Design the second of three compound gears in a servo, which turns on a greased 1.5 mm pin above a fixed hood and carries 0.08 N m at stall. From its underside as zero, the hood is 6.6 mm across up to 2.45, then a 3.4 mm boss rises to 5.6, where the gear rests and the free pin begins; another fixed boss limits it at 10.95. A 12-tooth pinion (module 0.3, 20°, shift 0.5, tip 4.48 mm) drives it between −0.45 and 2.15, and it drives a 36-tooth wheel (module 0.4, shift −0.12, tip 15.02 mm, root 13.35 mm) between 7.5 and 10.8, both on one axis at 9.3 mm, where a 7.5 mm pinion turns between those heights and a 15.9 mm wheel turns under the gear, its top at −0.45; the reduction from the first pinion is 50:12, and 100,000 are made yearly.

The hood stands where a hub would normally be, so the gear becomes a hat. Its 50-tooth wheel is the brim, 1.7 mm thick, and its pinion stands on the crown. The inside is 7.0 mm across at the top and widens downward by 2° a side, which clears the hood by about 0.4 mm and releases from the mould. Outside, the hat is 8.8 mm across, well clear of the neighbouring pinion.

The upper pinion has ten teeth, to suit 36 at module 0.4 and these centres. It carries 0.08 N m / 2.0 mm = 40 N, which is why the gear is moulded in glass-filled nylon. About 0.9 mm of material is left between its roots and the bore.

The bore runs from the crown to the top, just over 5 mm, and keeps the overhanging wheel from tilting. It is sized to 1.53 mm after moulding.

CAD program (CadQuery, mm):

```python
"""Second gear."""

import math
import cadquery as cq

LEAD_IN = 0.3  # chamfer at seats and sockets
DECK_Z = 23.0


class Teeth:
    def __init__(self, module, count, shift, tip_d, root_d):
        self.module, self.count, self.shift = module, count, shift
        self.tip_d, self.root_d = tip_d, root_d


PRESSURE_ANGLE = 20
SECOND_WHEEL = Teeth(0.3, 50, -0.73, 15.3, 13.96)
SECOND_PINION = Teeth(0.4, 10, 0.17, 5.02, 3.32)
WHEEL_GAP = 0.45
FIRST_WHEEL_T, SECOND_WHEEL_T, OUTPUT_WHEEL_T, THIRD_WHEEL_T = 1.0, 1.7, 4.9, 3.3
FIRST_Z = DECK_Z + 0.3
SECOND_Z = FIRST_Z + FIRST_WHEEL_T + WHEEL_GAP
THIRD_Z = SECOND_Z + SECOND_WHEEL_T + WHEEL_GAP  # the 7.5 mm pinion and the output wheel that it drives begin here
THIRD_WHEEL_Z = THIRD_Z + OUTPUT_WHEEL_T + WHEEL_GAP
GEAR_TOP = THIRD_WHEEL_Z + THIRD_WHEEL_T
SECOND_H = GEAR_TOP - SECOND_Z - 0.05
HAT_D, HAT_BORE, HAT_H, HAT_ROOM_H = 8.8, 7.0, 6.9, 5.6
TOOTH_LEAD_IN = 0.2  # at the pinions' ends, which slide into mesh
DIMPLE_D = 1.6
DIMPLE_DEPTH = 0.3
SECOND_DIMPLE_X = 5.2
GEAR_BORE = 1.53


def lean(height, angle):
    return height * math.tan(math.radians(angle))


def polar(radius, angle):
    return radius * math.cos(angle), radius * math.sin(angle)


def gear_outline(teeth, z, first_tooth=0.0):
    """Involute spur teeth with full round roots, at height z; one tooth points at first_tooth degrees."""
    pressure, step = math.radians(PRESSURE_ANGLE), 2 * math.pi / teeth.count
    base_r, tip_r, root_r = teeth.module * teeth.count / 2 * math.cos(pressure), teeth.tip_d / 2, teeth.root_d / 2
    half_at_base = (math.pi / 2 + 2 * teeth.shift * math.tan(pressure)) / teeth.count + math.tan(pressure) - pressure

    def flank(roll):
        """Radius and half angle of the tooth, where the involute has unrolled so far."""
        return base_r * math.hypot(1, roll), half_at_base - roll + math.atan(roll)

    def root_under(roll):
        """The lowest radius of the arc that touches both flanks of a gap there."""
        slope = step / 2 - half_at_base + roll
        return base_r * (1 / math.cos(slope) - math.tan(slope) + roll)

    tip_roll = math.sqrt((tip_r / base_r) ** 2 - 1)
    foot_roll = min((tip_roll * k / 500 for k in range(500)), key=lambda roll: abs(root_under(roll) - root_r))
    spots = [flank(math.sqrt(foot_roll ** 2 + (tip_roll ** 2 - foot_roll ** 2) * (k / 5) ** 1.5)) for k in range(6)]
    foot_r, foot_half = spots[0]
    start = math.radians(first_tooth)
    outline = cq.Workplane("XY", origin=(0, 0, z)).moveTo(*polar(foot_r, start - foot_half))
    for k in range(teeth.count):
        middle = start + k * step
        rising = [polar(r, middle - half) for r, half in spots]
        falling = [polar(r, middle + half) for r, half in reversed(spots)]
        outline = (
            outline.spline(rising[1:], includeCurrent=True)
            .threePointArc(polar(tip_r, middle), falling[0])
            .spline(falling[1:], includeCurrent=True)
            .threePointArc(polar(root_r, middle + step / 2), polar(foot_r, middle + step - foot_half))
        )
    return outline.close()


def gap_at(teeth, angle):
    """The tooth angle that puts a gap at this angle."""
    return angle + 180 / teeth.count


def revolved(points):
    """A closed (radius, z) outline, revolved about the upright axis."""
    return cq.Workplane("XZ").polyline(points).close().revolve(360, (0, 0, 0), (0, 1, 0))


def socket(diameter, mouth, floor):
    """A straight hole from mouth to floor, with its lead-in."""
    r, way = diameter / 2, math.copysign(1, floor - mouth)
    return revolved([(0, mouth), (r + LEAD_IN / 2, mouth), (r, mouth + way * LEAD_IN), (r, floor), (0, floor)])


def tip_chamfer(teeth, end, way, size=TOOTH_LEAD_IN):
    """What a lead-in takes off the tips at the end face, which looks up (way 1) or down (-1)."""
    tip = teeth.tip_d / 2
    return revolved([(tip + 0.1, end), (tip - size, end), (tip + 0.1, end - way * (size + 0.1))])


wheel = gear_outline(SECOND_WHEEL, 0, gap_at(SECOND_WHEEL, 90)).extrude(SECOND_WHEEL_T)

# the hat that covers the deck's hood
hat = (
    cq.Workplane(obj=cq.Solid.makeCone(
        HAT_D / 2 + lean(HAT_H - SECOND_WHEEL_T, 1), HAT_D / 2, HAT_H - SECOND_WHEEL_T,
        pnt=cq.Vector(0, 0, SECOND_WHEEL_T),
    ))
    .faces(">Z").edges().fillet(0.6)
)

pinion = (
    gear_outline(SECOND_PINION, HAT_H, 90).extrude(SECOND_H - HAT_H)
    .cut(tip_chamfer(SECOND_PINION, SECOND_H, 1))
)

hat_room = revolved([
    (0, 0),
    (HAT_BORE / 2 + lean(HAT_ROOM_H, 2), 0),
    (HAT_BORE / 2, HAT_ROOM_H - LEAD_IN),
    (HAT_BORE / 2 - LEAD_IN, HAT_ROOM_H),
    (0, HAT_ROOM_H),
])

dimple = cq.Workplane(obj=cq.Solid.makeCone(
    DIMPLE_D / 2 + 0.1, DIMPLE_D / 2, DIMPLE_DEPTH, pnt=cq.Vector(SECOND_DIMPLE_X, 0, 0)
))

result = (
    wheel.union(hat)
    .union(pinion)
    .cut(hat_room)
    .cut(socket(GEAR_BORE, HAT_ROOM_H, SECOND_H))
    .cut(dimple)
)
```
